On a tracked underwater carrier, the plate that holds the sprocket's bearing and the beam that carries the wheels don't line up. One part must join them by welding. Measured aft and up from the sprocket axis, and outboard from the motor's axis, which runs fore and aft:

- The plate's outboard face is 135 outboard. It ends 102 aft and reaches 85 up.
- The beam is a thin tube, 40 wide, with its inboard face 175 outboard. It begins 138 aft and spans 25 to 85 up.
- The track pulls sprocket and idler together with up to 8680 N. This acts 195 outboard, at the height of the sprocket axis.
- The bearing's housing reaches 19 up at 62 aft, and the track's guide horns pass 94 up.
- The part works under water and must not trap any.

The gap between plate and beam is 40 mm, so a 60 x 40 tube laid lengthwise fills it and can be welded to both faces. At 116 long it laps each of them by 40, and 36 mm of it bridges the open space.

The pull passes 40 mm to the side of the tube's middle and 55 mm below it. That makes 347 and 477 N m, and with the direct load about 100 MPa in a 4 mm wall.

Bending along the tube isn't the only reason for that wall. The force enters by one side and leaves by the other, so the top and bottom walls must carry it across and tend to fold. Their bending strength grows with the square of thickness: 4 mm has four times that of 2 mm.

S355 tube is sawn square, with no other work. Both ends stay open, so it floods and drains without holes.

CAD program (build123d, mm):

```python
"""Drive arm. Its origin is the middle of its front end: 62 aft of the sprocket axis, 55 above it, and 155 outboard of the motor's axis. z runs aft, x outboard."""

import math
from build123d import *

TRACK_O = 195  # middle of the track
BAND_IN = 120
DECK_L = 880
DECK_W = 366
RIM = (30, 20, 1.5, 3)  # tube: width, height, wall, corner
POST = (30, 30, 2, 3)
POST_Y, POST_L, POST_CUT = 78, 223, 35
TOOL_HOLE, TOOL_FIRST, TOOL_PITCH, TOOL_COUNT = 9, 29, 52.5, 4  # for M6 rivet nuts
BRACE = (20, 20, 1.5, 2)
BRACE_L, BRACE_ANGLE = 110, 30
VENT, DRAIN, DRAIN_END = 5, 8, 40  # every closed tube floods and drains, and is waxed inside through these holes after painting
STRINGER_L = DECK_L - 2 * RIM[0]
PLATE = 8  # thickness of the bearing's plate
WALL_O = 72
WALL_T = 5
WALL_END = -338
SHEET = 4  # thickness of the cover's stays
BEAM = (40, 60, 2, 4)
DRIVE_ARM = (*BEAM[:2], 4, 8)  # thick-walled: the track's pull crosses it sideways, from the bearing plate to the side beam
BEAM_H, BEAM_X = 55, (-302, 304)
DRIVE_ARM_X = (WALL_END - BEAM[0], BEAM_X[0] + BEAM[0])
REAR_ARM_O = 28
BEARING_O = TRACK_O - 1.5 * BEAM[0]  # face of the bearing plate
COVER_O = 272
WHEEL_X, WHEEL_PITCH, WHEEL_COUNT = -208, 225, 3
STATIONS = [WHEEL_X + k * WHEEL_PITCH for k in range(WHEEL_COUNT)]
ROLLERS = [x + WHEEL_PITCH / 2 for x in STATIONS[:-1]]
ROLLER_D = 100
ROLLER_H = BAND_IN - ROLLER_D / 2
STUB_END = 16
CROSS_TUBE = (28, 4)
CROSS_AT = (286, 64)
BEAM_IN, BEAM_OUT = TRACK_O - BEAM[0] / 2, TRACK_O + BEAM[0] / 2
WALL_OUT = WALL_O + WALL_T
STAY_O = COVER_O - SHEET
CUT = Mode.SUBTRACT


def sin(angle):
    return math.sin(math.radians(angle))


def cos(angle):
    return math.cos(math.radians(angle))


def tube(section, length, start=0, end=0, across=(), down=(), front=()):
    """Rectangular tube along z, mitred at its ends, with holes (d, z, offset) through both walls along x, and (d, z) through the -y or the +x wall."""
    w, h, wall, r = section
    with BuildPart() as part:
        with BuildSketch(Plane.XY.offset(-w)):
            RectangleRounded(w, h, r)
            RectangleRounded(w - 2 * wall, h - 2 * wall, r - wall, mode=CUT)
        extrude(amount=length + 2 * w)
        split(bisect_by=Plane((0, 0, 0), z_dir=(-sin(start), 0, cos(start))))
        split(bisect_by=Plane((0, 0, length), z_dir=(sin(end), 0, -cos(end))))
        for d, z, offset in across:
            with Locations(Location((0, offset, z), (0, 90, 0))):
                Cylinder(d / 2, w, mode=CUT)
        for d, z in down:
            with Locations(Location((0, -h / 2, z), (90, 0, 0))):
                Cylinder(d / 2, 3 * wall, mode=CUT)
        for d, z in front:
            with Locations(Location((w / 2, 0, z), (0, 90, 0))):
                Cylinder(d / 2, 3 * wall, mode=CUT)
    return part.part


def rim_tube(length, mitre):
    return dict(section=RIM, length=length, start=mitre, end=-mitre, down=[(DRAIN, DRAIN_END), (DRAIN, length - DRAIN_END)])


def beam_tube(length, **more):
    return dict(section=BEAM, length=length, **more)


TOOL_HOLES = [TOOL_FIRST + k * TOOL_PITCH for k in range(TOOL_COUNT)]
TOW_L = 2 * POST_Y - POST[0]
TUBES = dict(
    deck_rail=rim_tube(DECK_L - RIM[0], -45),
    deck_end=rim_tube(DECK_W - RIM[0], -45),
    deck_stringer=rim_tube(STRINGER_L, 0),
    post=dict(section=POST, length=POST_L, end=-POST_CUT, front=[(TOOL_HOLE, z) for z in TOOL_HOLES]),
    tow_tube=dict(section=POST, length=TOW_L, down=[(DRAIN, TOW_L / 6), (DRAIN, 5 * TOW_L / 6)]),
    brace=dict(section=BRACE, length=BRACE_L, start=BRACE_ANGLE, end=BRACE_ANGLE - 90, across=[(VENT, BRACE_L / 3, 0)]),
    side_beam=beam_tube(BEAM_X[1] - BEAM_X[0], across=[*[(STUB_END, x - BEAM_X[0], ROLLER_H - BEAM_H) for x in ROLLERS], (CROSS_TUBE[0], CROSS_AT[0] - BEAM_X[0], CROSS_AT[1] - BEAM_H)]),
    drive_arm=dict(section=DRIVE_ARM, length=DRIVE_ARM_X[1] - DRIVE_ARM_X[0]),
    cradle_tube=beam_tube(BEARING_O - PLATE - WALL_OUT, across=[(VENT, (BEARING_O - PLATE - WALL_OUT) / 2, 0)]),
    rear_arm=beam_tube(BEAM_IN - REAR_ARM_O),
    stay_post=dict(section=POST, length=STAY_O - BEAM_OUT, across=[(VENT, (STAY_O - BEAM_OUT) / 2, 0)]))

result = tube(**TUBES['drive_arm'])
```
